Behind the sweeping roller of a floor robot, fine dirt escapes rearward. Your part stops it and guides it back to the roller.

Heights are from the floor and y is forward from the robot's middle, in mm. The flat underside of the chassis is at 11.5. The roller's tunnel opens in it, with its rear edge at y 20.6 and a width of 256. A screwed strip below the chassis holds your part. The strip's upper face has a step 1.0 deep, from y 15.4 to its front edge at y 19.4. Below the step that edge slopes back to y 17.6 at height 9.

The robot drives forward over hard floors, rugs and low sills at 0.3 m/s. On a flat floor your part shouldn't drag. Over a sill it must give way and recover, thousands of times, among grit and greasy kitchen dirt. One per robot, 100,000 a year.

The part has to bend and recover in greasy dirt, so it is NBR rubber. Its section is the same along its whole length, so it is extruded and cut to 252 mm, which leaves 2 mm at each end of the tunnel.

The section is an L, 1 mm thick throughout. The foot lies level in the strip's step, from y 15.5, and is bonded there, because a step as deep as the rubber is thick doesn't squeeze it. No holes are needed.

The blade hangs from y 20.9, 0.3 mm ahead of the tunnel's rear edge. It leans rearward by 10 degrees toward the floor. A sill met in forward travel therefore folds it back into the space under the strip's sloped edge.

The tip is 0.6 mm above the floor, to stop grains larger than the gap without dragging. A tip at 0.2 mm, left as extruded, could drag on a flat floor: an extruded leg 11.3 mm high varies by about 0.5 mm even to a fine tolerance, so the tip could come 0.3 mm too low, and the robot's rubber tyres sink a little besides. The leg is therefore extruded 12 mm high and, once bonded, trimmed to 10.9 mm below the strip's upper face, within 0.1 mm. Even a leg that comes out 0.5 mm short then leaves 0.6 mm to cut off. The trimmed tip leaves 0.5 mm for the tyres and mouldings, but lets grains of up to about 0.6 mm through.

CAD program (FreeCAD, mm):

```python
"""Pickup blade."""

import math

import FreeCAD as App
import Part
from FreeCAD import Vector

PLAY = 0.2
BASE_Z = 11.5
ROLLER_Y = 40
TUNNEL_R = 19.3
BLADE_HALF, BLADE_T, BLADE_TRAIL, BLADE_FOOT_Y, BLADE_TIP_Z = 126, 1, 10, 15.5, 0.6  # it leans back, and folds over what it meets; its tip is trimmed to height once bonded

BLADE_Y = ROLLER_Y - TUNNEL_R + PLAY


def blade_point(z, behind=0):
    """A point on the blade's front face, or behind it."""
    return BLADE_Y - (BASE_Z - z) * math.tan(math.radians(BLADE_TRAIL)) - behind, z


BLADE_SECTION = [blade_point(BASE_Z), blade_point(BLADE_TIP_Z), blade_point(BLADE_TIP_Z, BLADE_T), blade_point(BASE_Z - BLADE_T, BLADE_T), (BLADE_FOOT_Y, BASE_Z - BLADE_T), (BLADE_FOOT_Y, BASE_Z)]

points = [Vector(-BLADE_HALF, y, z) for y, z in BLADE_SECTION]
blade = Part.Face(Part.makePolygon(points + points[:1])).extrude(Vector(2 * BLADE_HALF, 0, 0))

result = blade
Part.show(result)
```
